A hollow reducer in a robot's elbow is driven by a 9 mm wide toothed belt of 5 mm pitch (HTD), and needs its pulley. The ratio is 1.6:1 from a flanged 25-tooth motor pulley. The reducer's input shaft is 42 mm outside and 29 mm inside, with six M3 threads on a 35.5 mm circle in its end face. Measured from that face, the belt's middle runs 2.5 mm beyond the shaft, and the reducer's fixed flange starts 8 mm back along it. A stationary tube, 28 mm in diameter, passes through the centre. Peak torque is 2.8 N m at up to 2,500 rpm, in a closed, dry room. The yearly need is 2,000.

A ratio of 1.6 from 25 teeth asks for 40. At their 31.8 mm pitch radius, 2.8 N m is a belt pull of only 88 N, so aluminium is strong enough and keeps the inertia low. The blank is turned from bar, and the tooth gaps are milled. Sharp edges at the rim would cut into the roots of the belt's teeth, so both edges of every gap are rounded to 0.4 mm, which an HTD 5M form cutter does in the same pass.

The pulley is 13 mm wide, 2 mm more than the belt on each side. It has no flanges, because those on the motor pulley already guide the belt. A 42 mm recess, 4 mm deep, centres it on the shaft and ends 4 mm short of the reducer's flange. The other 9 mm is a solid web for the six M3 screws. The bore matches the shaft's 29 mm and clears the fixed tube by 0.5 mm all round.

CAD program (CadQuery, mm):

```python
"""Axis 4 pulley. The screws' heads bear on z = 0, the shaft's end face lies at z = 9, and the reducer is toward +z."""

import math
import cadquery as cq

LEAD_IN = 0.5

WAVE25_BORE = 29
WAVE25_INPUT = 42
WAVE25_INPUT_CIRCLE = 35.5
BELT_PITCH = 5
BELT_LAND = 0.57
GROOVE_WIDTH, GROOVE_DEPTH, PULLEY_WIDTH = 3.2, 2.16, 13
GROOVE_EDGE = 0.4  # radius at the rim, which spares the roots of the belt's teeth
BELT_4 = (25, 40, 76)


def pulley_radius(teeth):
    return teeth * BELT_PITCH / (2 * math.pi) - BELT_LAND


def toothed_wheel(teeth, width, edge):
    radius = pulley_radius(teeth)
    grooves = (
        cq.Workplane("XY")
        .polarArray(radius, 0, 360, teeth)
        .slot2D(2 * GROOVE_DEPTH, GROOVE_WIDTH)
        .extrude(width)
    )
    return (
        cq.Workplane("XY")
        .circle(radius)
        .extrude(width)
        .cut(grooves)
        .edges("|Z")
        .filter(lambda e: math.hypot(e.Center().x, e.Center().y) > radius - 0.1)
        .fillet(edge)
    )


PULLEY_4_WEB = 9

pulley = (
    toothed_wheel(BELT_4[1], PULLEY_WIDTH, GROOVE_EDGE)
    # shaft bore and pilot, with its lead-in
    .faces(">Z")
    .workplane(origin=(0, 0, 0))
    .cboreHole(WAVE25_BORE, WAVE25_INPUT, PULLEY_WIDTH - PULLEY_4_WEB)
    .faces(">Z")
    .edges(cq.selectors.NearestToPointSelector((0, 0, PULLEY_WIDTH)))
    .chamfer(LEAD_IN)
    # screw holes
    .faces("<Z")
    .workplane(origin=(0, 0, 0))
    .polarArray(WAVE25_INPUT_CIRCLE / 2, 0, 360, 6)
    .hole(3.4, PULLEY_4_WEB + 1)
)

result = pulley
```
